Each thruster of a small catamaran hangs on a bracket outside the stern wall. Once the deck is bonded on, the inside of that wall is hard to reach, yet the bracket must come off and go on again from outside. Design what its screws hold in.

- Wall: formed ASA, 4.2 mm thick, leaning 31°.
- Screws: four M5 on a rectangle, 28 mm up the wall by 20 mm across. They come through the wall from outside, and their tips reach 6.6 mm past its inner face.
- Thrust: 45 N, ahead or astern, on a line 27 mm below the middle of the pattern.
- Must not turn, drop or corrode; humid and sometimes salty air.
- The boat is made 25 times a year, with two thrusters each.

Loose nuts would turn or fall when a screw is taken out, so all four threads go into one plate that is bonded to the wall's inner face. I choose 316 stainless: the threads are used again over the years, in salty air and with stainless screws. Stainless on stainless can gall and seize, so each time the threads are cleaned and wetted with a low-strength thread locker that suits plastics, and the screws are driven slowly by hand.

The plate is 50 by 34 mm with 4 mm corners, laser-cut, then drilled and tapped. That leaves 11 and 7 mm from the screws' centres to the edges, and gives the adhesive and the soft ASA wall a wide face to bear on.

It is 4.76 mm thick, which holds six turns of M5 thread; the screws' tips pass right through.

The load is small. The thrust's moment is 45 × 0.027 = 1.2 N m, and over 28 mm that puts about 22 N on each of two screws; the thrust itself adds 11 N at most. Grip of thread and spread on the wall, not strength, set the sizes.

The part in build123d (millimetres):

```python
"""Transom plate."""

from functools import cache
from build123d import *

BRACKET_BOLTS = (28, 20)
TRANSOM_PLATE = (50, 34, 4.76)


def transom_pad(length, width, thickness, hole):
    with BuildPart() as pad:
        with BuildSketch():
            RectangleRounded(length, width, 4)
            with GridLocations(*BRACKET_BOLTS, 2, 2):
                Circle(hole / 2, mode=Mode.SUBTRACT)
        extrude(amount=thickness)
    return pad.part


@cache
def make_transom_plate():
    """Bonded inside and tapped, so that the bracket is screwed on from outside."""
    return transom_pad(*TRANSOM_PLATE, 5)


result = make_transom_plate()
```
